A small worm gearbox needs its second half. It drives a track of a window cleaning robot. The joint face is z = 67, and the cover lies below it; x runs along the worm.

- Worm and motor axis: y = 41, in the joint face. Worm 8.4 mm across.
- Motor: x = -2.1 to -32.6; 24.2 mm across, with flats 18.3 mm apart facing ±z; end bosses 6.2 and 10 mm. It must not turn.
- Worm bearing: 7 mm outside, x = 22 to 25. It passes 20 N of thrust both ways.
- Worm wheel: 26.4 mm across, 5 mm wide, centred on z = 67 at (14.5, 24.8). It turns on a 3 mm pin that is fixed in the housing and ends at z = 60.7.
- Housing pilots for 2.9 mm screws: (31, 39.5), (-12, 21), (6, 50).
- Grease stays in, lint out.

Needed: 120,000 a year.

The cover does three jobs: it clamps the motor, shares the bearing's thrust and steadies the free end of the gear pin. It is moulded in PC-ABS as a shell with two rooms, 1.4 mm side walls and 1.5 mm floors.

The motor room is 9.15 mm deep, exactly to the motor's flat, so closing the box stops the can from turning. The gear room is 4.8 mm deep, which leaves 0.6 mm under the worm.

Half-round seats in the joint face hold both motor bosses and the bearing. The bearing's seat is a groove as wide as its ring, so its side walls take the 20 N both ways.

The pin's bore is 3.14 mm, loose on the pin, as the housing already fixes it. The bore is blind, so no grease escapes. Its boss ends 0.2 mm from the worm wheel and limits the wheel's end play. Three sunk screws pull the joint shut. The well for the screw head at (6, 50) would cut a plain gear room wall down to 0.5 mm, which PC-ABS may not fill, and a gap there would let grease out. So that wall has a pad 0.9 mm thick on its inner side, from x = 3.3 to 8.7 and from the floor right up to the joint face, as the well's top edge at z = 65 needs it too: this keeps 1.4 mm and stays 0.4 mm clear of the worm.

The part in CadQuery (millimetres):

```python
"""Gear cover."""

import math
import cadquery as cq

THIN = 1.5
DRAFT = 0.5
BOSS_D = 6
CLEAR_D = 3.2
LEAD_IN = 0.4  # chamfer at the mouths of seats and bores
AXLE_H = 20
BELT_BACK = 2.5
LAND_R = AXLE_H - BELT_BACK
WHEEL_TEETH = 30
RUN_TEETH = 14
CORD_T = 0.4
BELT_PITCH = 2 * math.pi * (LAND_R + CORD_T / 2) / WHEEL_TEETH
BELT_X, TAKE_UP = RUN_TEETH * BELT_PITCH / 2, 0.16  # each axle stands out by TAKE_UP: that takes up the play and stretches the belt by 0.13 %, about 10 N
WHEEL_X = BELT_X + TAKE_UP
WORM_M, WORM_D, WORM_WHEEL_TEETH = 0.6, 7.2, 42
SPUR_M = 0.7
PINION_TEETH = 12
GEAR_TEETH = 24
MESH_ANGLE, SPLIT = 157.5, 67  # from the output shaft to the worm wheel; where housing and cover meet
LAY_X = WHEEL_X + SPUR_M * (PINION_TEETH + GEAR_TEETH) / 2 * math.cos(math.radians(MESH_ANGLE))
LAY_H = AXLE_H + SPUR_M * (PINION_TEETH + GEAR_TEETH) / 2 * math.sin(math.radians(MESH_ANGLE))
WORM_H = LAY_H + (WORM_M * WORM_WHEEL_TEETH + WORM_D) / 2
WORM_WHEEL_W = 5
WORM_START, WORM_THREAD = 0.2, 11.5
WORM_HUB = (7, 4.4)
WORM_NECK = (5, 3.6)
WORM_COLLAR = (4.2, 2.3)
BEARING = (3, 7, 3)
BEARING_SHOULDER_D = 5.9
BEARING_X = WORM_START + WORM_HUB[1] + WORM_NECK[1] + WORM_THREAD + WORM_COLLAR[1]
GEARBOX = [(-0.4, 10.5), (35.5, 10.5), (35.5, 28), (21, 37), (21, 46.5), (-0.4, 46.5)]
GEARBOX_SCREWS = [(31, 39.5), (-12, 21), (6, 50)]
MOTOR_X, MOTOR_D, MOTOR_FLATS, MOTOR_L, MOTOR_NOSE, MOTOR_TAIL = -2.1, 24.2, 18.3, 30.5, 6.2, 10  # FK-280 can
LAY_PIN = (3, 22)
LAY_PIN_END = 82.7


def discs(spots, d):
    return cq.Sketch().push(spots).circle(d / 2).reset()


def rounded(w, h, r, at=(0, 0)):
    return cq.Sketch().push([at]).rect(w, h).reset().vertices().fillet(r).reset()


def prism(sketch, z0, z1, draft=DRAFT):
    """Extrudes a sketch from z0, where it has its size, to z1; it narrows on the way."""
    return cq.Workplane("XY", origin=(0, 0, z0)).placeSketch(sketch).extrude(z1 - z0, taper=draft)


def gear_room(margin=0.0):
    wire = cq.Wire.makePolygon([cq.Vector(x, y, 0) for x, y in GEARBOX], close=True)
    wire = wire.fillet2D(7, [v for v in wire.Vertices() if v.Y < 30])
    wire = wire.fillet2D(1.8, [v for v in wire.Vertices() if v.Y > 36])
    if margin:
        wire = wire.offset2D(margin)[0]
    return cq.Sketch().face(wire)


def motor_room(margin=0.0):
    return rounded(MOTOR_L + 0.4 + 2 * margin, MOTOR_D + 0.4 + 2 * margin, 0.3 + margin, (MOTOR_X - MOTOR_L / 2, WORM_H))


def bearing_boss(margin=0.0):
    return rounded(BEARING[2] + 1.7 + 2 * margin, BEARING[1] + 3.6 + 2 * margin, 0.8, (BEARING_X + BEARING[2] / 2 + 0.3, WORM_H))


def gearbox_seats():
    """Half-round seats in the joint face, for both ends of the motor and for the worm's bearing."""
    seats = ((MOTOR_NOSE + 0.06, MOTOR_X - 1, 1), (MOTOR_TAIL + 0.06, MOTOR_X - MOTOR_L - 3, MOTOR_X - MOTOR_L + 1),
             (BEARING_SHOULDER_D, BEARING_X - 2, BEARING_X + BEARING[2] + 1.6), (BEARING[1], BEARING_X - 0.02, BEARING_X + BEARING[2] + 0.02))
    return [cq.Workplane("YZ", origin=(start, WORM_H, SPLIT)).circle(d / 2).extrude(end - start) for d, start, end in seats]


gear_floor, motor_floor, lay = SPLIT - 4.8, SPLIT - MOTOR_FLATS / 2, [(LAY_X, LAY_H)]

cover = prism(gear_room(THIN - 0.1), SPLIT, gear_floor - THIN)
for (x, y), (dx, dy) in zip(GEARBOX_SCREWS, ((-5, -7), (0, 7), (0, -3))):
    cover = cover.union(
        cq.Workplane("XY", origin=(x + dx / 2, y + dy / 2, SPLIT))
        .slot2D(math.hypot(dx, dy) + BOSS_D + 0.4, BOSS_D + 0.4, math.degrees(math.atan2(dy, dx)))
        .extrude(-2)
    )
cover = (
    cover
    .union(prism(motor_room(THIN - 0.1), SPLIT, motor_floor - THIN))
    .union(prism(bearing_boss(-0.1), SPLIT, gear_floor - 0.2))
    .cut(prism(gear_room(), SPLIT, gear_floor))
    .cut(prism(motor_room(), SPLIT, motor_floor))
    # A pad, 0.9 mm into the gear room, keeps its wall 1.4 mm thick beside the last screw's well
    .union(prism(rounded(5.4, 1.8, 0.3, (GEARBOX_SCREWS[2][0], GEARBOX[4][1])), SPLIT, gear_floor, -DRAFT))
    .cut(prism(discs(GEARBOX_SCREWS, CLEAR_D), SPLIT, SPLIT - 2, 0))
    .cut(prism(discs(GEARBOX_SCREWS, BOSS_D), SPLIT - 2, motor_floor - THIN, -DRAFT))
)
for seat in gearbox_seats():
    cover = cover.cut(seat)
cover = (
    cover
    .union(prism(discs(lay, LAY_PIN[0] + 3.4), gear_floor, SPLIT - WORM_WHEEL_W / 2 - 0.2, 0))
    .union(prism(discs(lay, LAY_PIN[0] + 3.4), gear_floor - THIN, LAY_PIN_END - LAY_PIN[1] - 1.4, 0))
    .cut(prism(discs(lay, LAY_PIN[0] + 0.14), SPLIT, LAY_PIN_END - LAY_PIN[1] - 0.2, 0))
    .cut(prism(discs(lay, LAY_PIN[0] + 0.14 + 2 * LEAD_IN), SPLIT - WORM_WHEEL_W / 2 - 0.2, SPLIT - WORM_WHEEL_W / 2 - 0.2 - LEAD_IN, 45))
)

result = cover
```
